All switchgear of a laser cutter, about 13 kg, is to be wired on the bench and then hung in the cabinet as one unit. Afterwards only the front can be reached.

x is from the machine's centreline, z from the floor.
- Eight M6 bosses at x = ±250 and ±650, z = 200 and 565. They stand 10 mm off the frame behind, and the cabinet's back wall takes 3 mm of that.
- Devices, centred on z = 450, each with two M5 ears one above the other: servo drives at x = -625, -525, -425 and -325 (174 apart), controller at -175 (134), mains filter at 625 (144).
- Circuit board at x = 25, z = 450, M3 holes 140 x 70.
- Top-hat rail from x = 110 to 575, z = 450. The earth terminals on it join rail and panel to the mains earth.
- Wiring duct at z = 292, x = ±690.

Cabinet room: x = ±837, z from 172 to 622. Every device needs a good earth through its mounting. Yearly need: 300.

Earthing decides the surface. Galvanised sheet conducts wherever a device is screwed down, while painted sheet would have to be scraped bare at each ear. So the panel is 3 mm DX51D, laser-cut, left flat and unpainted.

It is 1400 x 415 mm, from z = 175 to 590. That backs the whole wiring duct with 10 mm to spare at each end, and leaves 25 mm of sheet beyond both rows of bosses. It clears the cabinet's floor by 3 mm.

Nobody can hold a nut behind it once it hangs, so 17 holes of 6.4 mm take M5 clinch nuts: twelve for the devices, two for the rail, three for the duct. Nuts and screw tips stand a few millimetres proud behind, within the 7 mm gap. Any device can then be changed from the front.

Four 4.2 mm holes take pressed standoffs for the board. The eight boss holes are 10 mm, which gives M6 screws 2 mm of room each way. Bosses welded to a frame can stand 1 mm or more out of place, and the usual 6.6 mm hole would give only 0.3 mm, so some screws might not start. Each screw has an M6 washer under its head, 18 mm in outside diameter and 1.6 mm thick, which covers the hole wherever the screw stands in it. Through washer and panel, an M6 x 12 screw still reaches 7.4 mm into its boss.

CAD program (CadQuery, mm):

```python
"""Electrical panel."""

import cadquery as cq

PLATE = 3  # ducts and panels


def row(count, pitch, centre=0):
    """Evenly spaced places about a centre."""
    return [centre + (k - (count - 1) / 2) * pitch for k in range(count)]


def about(centre, size):
    """A span about a centre."""
    return centre - size / 2, centre + size / 2


def corners(w, h, x=0, y=0):
    """The four places of a rectangular hole pattern."""
    return [(u, v) for u in about(x, w) for v in about(y, h)]


CLEARANCE_BOARD = 4.2
NUT_HOLE = 6.4  # M5 clinch nuts

RAIL_Z = 695
PAD_STOCK = 5
RAIL_PAD = (50, 30)
BED_TOP = RAIL_Z + PAD_STOCK - RAIL_PAD[1]
BED_BOTTOM = 150
LOWER_BEAM = (150, 100, 8)
UPPER_CROSS = (100, 150, 8)
LOWER_Z = BED_BOTTOM + LOWER_BEAM[1] / 2
CROSS_TOP = BED_TOP - 30
CROSS_Z = CROSS_TOP - UPPER_CROSS[1] / 2
PANEL_HOLE_X = (-650, -250, 250, 650)
BOSS_HOLE = 10  # leaves M6 screws room for welded bosses; an 18 mm washer under each head covers it
PANEL_HALF, PANEL_Z, DEVICE_Z = 700, (175, 590), 450
TRUNK_Z = 292
EAR = 14  # the mounting ears of a device
BIG_DRIVE, SMALL_DRIVE, CONTROLLER, FILTER = (75, 160, 180), (60, 160, 150), (200, 120, 60), (60, 130, 60)
DRIVE_X, Z_DRIVE_X, CONTROLLER_X, BOARD_X, FILTER_X = (-625, -525, -425), -325, -175, 25, 625
DIN_X = (110, 575)
BOARD_HOLES = corners(140, 70, BOARD_X, DEVICE_Z)


def ears(size, x=0, y=0):
    return [(x, y + v) for v in about(0, size[1] + EAR)]


PANEL_SCREWS = [(x, z) for x in PANEL_HOLE_X for z in (LOWER_Z, CROSS_Z)]
DEVICE_SCREWS = [p for size, x in (
    *((BIG_DRIVE, x) for x in DRIVE_X), (SMALL_DRIVE, Z_DRIVE_X), (CONTROLLER, CONTROLLER_X), (FILTER, FILTER_X))
    for p in ears(size, x, DEVICE_Z)]
DIN_SCREWS = [(x, DEVICE_Z) for x in (DIN_X[0] + 15, DIN_X[1] - 15)]
TRUNK_SCREWS = [(x, TRUNK_Z) for x in row(3, 600)]

panel = (
    cq.Workplane("XY")
    .moveTo(0, sum(PANEL_Z) / 2)
    .rect(2 * PANEL_HALF, PANEL_Z[1] - PANEL_Z[0])
    .extrude(-PLATE)
    .edges("|Z")
    .fillet(6)
)
panel = (
    panel.pushPoints(PANEL_SCREWS)
    .hole(BOSS_HOLE)
    .pushPoints(DEVICE_SCREWS + DIN_SCREWS + TRUNK_SCREWS)
    .hole(NUT_HOLE)
    .pushPoints(BOARD_HOLES)
    .hole(CLEARANCE_BOARD)
)

result = panel
```
